- Drives one axis of a water monitor, and must hold it still without power.
- It meshes with a bronze wheel of 60 teeth, normal module 2, 16 wide, with a right-hand helix of 4.9° and no throat. The axes are 72 apart.
- Datum: the mesh's middle, along the worm's axis, plus toward the motor.
- Two 6002 bearings, 15 × 32 × 9, have their outer faces at ±59.
- Motor: a tang 3.96 thick and 10 wide from 62 to 69, where the motor's shaft body begins.
- Other end: a cap with a 12 mm bore from −64.5 to −70.5, sealed by a 9.5 × 1.5 O-ring. Beyond it a 10 mm bore, of a hand knob from −76 or a coupling sleeve from −80, is gripped by a radial set screw.
- Up to 60 N m at the wheel, which is 1.0 kN of thrust along the worm; 240 rpm.
- Greased for life, 120 a year.

Holding without power calls for a single start. Module 2 at this centre distance gives a pitch diameter of 23.6 and a lead of 6.3 mm, hence a 4.9° lead angle, shallow enough to lock.

The worm is turned and threaded on the lathe from 420 stainless. Its thread is then induction-hardened and polished, so that the softer bronze wheel beds in on it. The thread is 36 long, or 5.7 turns, more than the teeth in contact span. Beside it the shaft drops to 18.4, just under the thread's root, so the tool runs out freely.

Shoulders at ±50 pass the 1.0 kN of thrust to the bearings in either direction.

At the motor end a slot 4 wide and 7 deep takes the tang, so the motor lifts off without a coupling. The worm ends at 68, a gap of 1 short of the motor's shaft body: with no gap between them, small errors in length would let the worm push on the motor's shaft instead of on its bearing. The slot's floor, at 61, stays 1 clear of the tang's tip for the same reason. The other end carries the O-ring's groove at −67, then a 9.96 mm shaft to −98 with a flat 20 long for the set screw.

The model, in build123d:

```python
"""Worm. One start, right-handed, with hard, polished flanks; a slot takes the motor's tang, a flat the knob's set screw."""

from math import acos, cos, pi, radians, sin, tan
from build123d import *

WORM_X = 72
WORM_HALF = 64
WORM_BEARING = (15, 32, 9)
MODULE = 2
WHEEL_TEETH = 60
LEAD_ANGLE = 4.9
BACKLASH = 0.2
WORM_THREAD = 36
WHEEL_D = MODULE * WHEEL_TEETH / cos(radians(LEAD_ANGLE))
WORM_D, LEAD = 2 * WORM_X - WHEEL_D, pi * WHEEL_D / WHEEL_TEETH


def outline(corners, plane=Plane.XY):
    """A closed sketch through corners (x, y) or (x, y, radius)."""
    runs = []
    for k, corner in enumerate(corners):
        p = Vector(*corner[:2])
        a, b = ((Vector(*corners[j % len(corners)][:2]) - p).normalized() for j in (k - 1, k + 1))
        r, opening = (corner[2] if len(corner) > 2 else 0), acos(max(-1, min(1, a.dot(b)))) / 2
        runs.append([p + a * (r / tan(opening)), p + (a + b).normalized() * (r / sin(opening) - r), p + b * (r / tan(opening))] if r else [p])
    with BuildSketch(plane) as sketch:
        with BuildLine():
            for run, following in zip(runs, runs[1:] + runs[:1]):
                if len(run) > 1:
                    ThreePointArc(*run)
                if (run[-1] - following[0]).length > 1e-6:
                    Line(run[-1], following[0])
        make_face()
    return sketch.sketch


def half(profile, plane=Plane.XZ):
    """The half section (radius, z) of a round piece."""
    return outline(profile, plane)


def oblong(size, r, at=(0, 0), plane=Plane.XY):
    return outline([(at[0] + i * size[0] / 2, at[1] + j * size[1] / 2, r) for i, j in ((1, 1), (-1, 1), (-1, -1), (1, -1))], plane)


def level(z):
    return Plane.XY.offset(z)


def under(z):
    """The plane at z that looks down; its y is the piece's -y."""
    return Plane((0, 0, z), x_dir=(1, 0, 0), z_dir=(0, 0, -1))


def cut(sketch, depth):
    """Cuts a sketch into the part from the face that it lies on."""
    extrude(sketch, -depth, mode=Mode.SUBTRACT)


def turned(profile):
    with BuildPart() as part:
        revolve(half(profile), Axis.Z)
    return part.part


def groove(r, z, wide, deep):
    """Four corners of a groove in a profile that runs toward +z."""
    return [(r, z), (r - deep, z), (r - deep, z + wide), (r, z + wide)]


WORM_JOURNAL, WORM_SHANK, WORM_TIP, WORM_RING = WORM_HALF - 5, 18.4, 98, -67
WORM_ROOT, WORM_ROOT_GAP = WORM_D / 2 - 1.25 * MODULE, LEAD / 2 + BACKLASH - 2.5 * MODULE * tan(radians(20))


def worm_blank():
    a, j, r, tip, t = WORM_BEARING[0] / 2 + 0.003, WORM_JOURNAL, WORM_SHANK / 2, WORM_D / 2 + MODULE, WORM_THREAD / 2
    shoulder = j - WORM_BEARING[2]
    knob_end = [(0, -WORM_TIP), (4.5, -WORM_TIP), (4.98, 0.5 - WORM_TIP), (4.98, -74), (5.95, -73), *groove(5.95, WORM_RING - 1, 2, 1.15), (5.95, -j), (a - 0.5, -j), (a, 0.5 - j), (a, -shoulder)]
    return turned([*knob_end, (r, -shoulder), (r, -t - 4), (tip, -t), (tip, t), (r, t + 4), (r, shoulder), (a, shoulder), (a, j), (7.3, j + 1), (7.3, j + 8.5), (6.8, j + 9), (0, j + 9)])


top, flare = WORM_ROOT + 6, WORM_ROOT_GAP / 2 + 6 * tan(radians(20))
with BuildPart() as turn:
    with BuildLine() as path:
        Helix(LEAD, LEAD, WORM_D / 2)
    sweep(half([(WORM_ROOT, -WORM_ROOT_GAP / 2), (top - 1, 0.364 - flare), (top - 1, flare - 0.364), (WORM_ROOT, WORM_ROOT_GAP / 2)]), path.line, is_frenet=True)
with BuildPart() as part:
    add(worm_blank())
    for k in range(-4, 4):
        with Locations((0, 0, k * LEAD)):
            add(turn.part, mode=Mode.SUBTRACT)
    cut(oblong((20, 4), 0, plane=level(WORM_JOURNAL + 9)), 7)  # the end stays 1 short of the motor's shaft body
    cut(oblong((4, 12), 0, (-6, 0), under(-WORM_TIP)), 20)

result = part.part
```
